Two leads leave the side of a robot's column and have to turn a right angle toward the shoulder motor. They need a cover that guides and protects them.

Datum: centre of the column's machined pad; x toward the motor, y up, z out of the pad.

- Pad: 153 × 199 mm, with an opening of 104 × 110 mm.
- Threads: M6, 12 mm deep, at x = ±30, y = ±89.
- Leads: 14 and 7 mm thick; the thicker one bends no tighter than 55 mm.
- They leave toward +x, at y = 10 and z = 143, level with the motor's sockets, through a split rubber grommet for a round 40 mm hole.
- The motor's own cover begins at x = 184.
- Knocks from passing panels; wood dust.
- 400 a year.

A deep closed hood with a flange suits a cored sand casting in A356: 400 a year pays for a pattern, and a welded sheet box of this depth would have long seams to close.

The sockets' level sets the depth. With the exit at 143 mm, a height of 195 leaves room for the leads to sweep round. The body is 150 × 156 mm. Its walls are 5 mm at the top, but 4 across the bevel round the roof, and thicken to 8.5 at the flange, from where the metal is fed. The thin ring at the bevel can freeze before the roof and leave it porous, so the inner bevel must grow from 6.9 to 8.3 mm before the pattern is made, which gives 5 mm there too. The outside has 1.5° of draft, and the corners are bevelled against knocks.

Only two lugs stand out, above and below, 196 mm over both. They are 10 mm thick under the screw heads, on ledges milled after casting, so that the heads bear flat. The 40 mm hole goes through the wall facing the motor, where the wall is about 6 mm thick.

The model, in CadQuery:

```python
"""Junction box."""

import math
import cadquery as cq

STOCK = 3  # on the machined faces of castings
SCREW_CLEAR = 6.6
MOTOR_GROMMET_WIDTH = 40
LENGTH, WIDTH, HEIGHT, FLANGE = 150, 156, 195, 196
SPOTS = 60, 178
HOUSING_WALL, HOUSING_FLANGE = 5, 10
LEDGE_STOCK, LEDGE_OUT = 1.5, 4  # the screws' heads bear on a milled ledge, which begins this far from the wall
FLANGE_LENGTH = max(40, SPOTS[0] + 28)


def housing_body(wall=0):
    """The outside of a box housing with its machining stock, or with a wall the room in it; the wall thickens toward the flange, from where it is fed."""
    swell = 0.7 * wall
    length, width = LENGTH - 2 * (wall + swell), WIDTH - 2 * (wall + swell)
    bevel = max(9, min(LENGTH, WIDTH) / 8) - 0.6 * (wall + swell)
    draft = 1.5 - math.degrees(swell / HEIGHT)
    return (
        cq.Workplane("XY", origin=(0, 0, -STOCK))
        .placeSketch(cq.Sketch().rect(length, width).vertices().chamfer(bevel))
        .extrude(HEIGHT + STOCK - wall, taper=draft)
        .faces(">Z")
        .edges()
        .chamfer(0.6 * bevel - wall / 4)
        .edges()
        .filter(lambda e: e.Center().z > 0)
        .fillet(bevel / 5)
    )


def meets_flange(edge):
    """Whether the edge lies where the flange meets the wall of the box."""
    c = edge.Center()
    return c.z > 0 and abs(c.x) < FLANGE_LENGTH / 2 and WIDTH / 2 - 1 < abs(c.y) < WIDTH / 2


flange = (
    cq.Workplane("XY", origin=(0, 0, -STOCK))
    .placeSketch(cq.Sketch().rect(FLANGE_LENGTH, FLANGE).vertices().fillet(10))
    .extrude(HOUSING_FLANGE + STOCK + LEDGE_STOCK, taper=3)
)

box = housing_body().union(flange).edges().filter(meets_flange).fillet(3)
box = box.cut(housing_body(HOUSING_WALL))

# the stock below the flange
box = box.cut(cq.Workplane("XY").rect(2 * LENGTH, 2 * FLANGE).extrude(-2 * STOCK))

ledge_start, ledge_end = WIDTH / 2 + LEDGE_OUT, FLANGE / 2
ledge_middle = (ledge_start + ledge_end) / 2
ledges = (
    cq.Workplane("XY", origin=(0, 0, HOUSING_FLANGE))
    .pushPoints([(0, ledge_middle), (0, -ledge_middle)])
    .rect(FLANGE_LENGTH, ledge_end - ledge_start)
    .extrude(2 * LEDGE_STOCK)
)

flange_screws = (
    cq.Workplane("XY", origin=(0, 0, -1))
    .rarray(*SPOTS, 2, 2)
    .circle(SCREW_CLEAR / 2)
    .extrude(HOUSING_FLANGE + 2)
)

grommet_hole = cq.Workplane("YZ", origin=(73, 10, 143)).circle(MOTOR_GROMMET_WIDTH / 2).extrude(-10)

result = box.cut(ledges).cut(flange_screws).cut(grommet_hole)
```
